Please design the tube that carries a motor out from a corner hinge of a folding hexacopter. Measure along the arm from the hinge pivot.

Clamps with 20 mm bores, each 5 mm wide, hold it at 16.5 and 35.5 mm, and again 27 mm either side of the motor's axis, which is at 293 mm. Each clamp has 2.4 mm pips, 1 mm high, that must keep the tube from turning. The pips come from the two sides at the hinge, and from above and below at the motor. Nothing may reach nearer the pivot than 12 mm, or beyond 328 mm.

Three leads run inside and leave downward 14 mm inboard of the motor, through a grommet made for a 12 mm hole in a 1 mm wall. The motor lifts with 21 N and may be pushed down with 32 N. Its sag under thrust should stay near 1 mm. The workshop can't cut carbon laminate. Four per aircraft, 1,200 a year.

Stiffness decides this tube. At 20 mm outside and 1 mm wall, I is 2,701 mm4. Taking the full 293 mm from the pivot, 6061-T6 sags 21 x 293³ / (3 x 69,000 x 2,701) = 0.9 mm. Glass laminate would sag nearly four times as much.

At the outer hinge clamp the 32 N push gives 32 x 257.5 x 10 / 2,701 = 31 MPa, far below yield.

It is sawn from drawn tube to 312 mm, which runs from 13 to 325 mm and so covers all four clamps with a little to spare. One jig places the holes. The 2.5 mm pip holes at the hinge go through the sides, on the neutral axis, where bending stress is least. Those at the motor go through top and bottom.

The 12 mm port cuts only the lower wall, where little bending is left. Both ends are chamfered 0.3 mm inside and out, because leads and fingers meet them.

CAD program (CadQuery, mm):

```python
"""Short arm tube: x runs outward from its inner end, which lies 13 mm from the hinge pivot, and z points up."""

import cadquery as cq

LEAD_IN = 0.3
TUBE_WALL = 1
TUBE_D = 20
TUBE_START = 13
SHORT_TUBE = 312
PIP_HOLE = 2.5
ROOT_CLAMPS = (16.5, 35.5)
TUBE_OVERHANG, TIP_CLAMP = 32, 27
PORT_D = 12
PORT_X = -14
SIDES = (-1, 1)
length = SHORT_TUBE

tube = (
    cq.Workplane("YZ")
    .circle(TUBE_D / 2)
    .circle(TUBE_D / 2 - TUBE_WALL)
    .extrude(length)
    .edges("%CIRCLE")
    .chamfer(LEAD_IN)  # leads and fingers meet the ends
)

port = (
    cq.Workplane("XY")
    .center(length - TUBE_OVERHANG + PORT_X, 0)
    .circle(PORT_D / 2)
    .extrude(-TUBE_D)
)
root_holes = (
    cq.Workplane("XZ")
    .pushPoints([(x - TUBE_START, 0) for x in ROOT_CLAMPS])
    .circle(PIP_HOLE / 2)
    .extrude(TUBE_D, both=True)
)
tip_holes = (
    cq.Workplane("XY")
    .pushPoints([(length - TUBE_OVERHANG + s * TIP_CLAMP, 0) for s in SIDES])
    .circle(PIP_HOLE / 2)
    .extrude(TUBE_D, both=True)
)

result = tube.cut(port).cut(root_holes).cut(tip_holes)
```
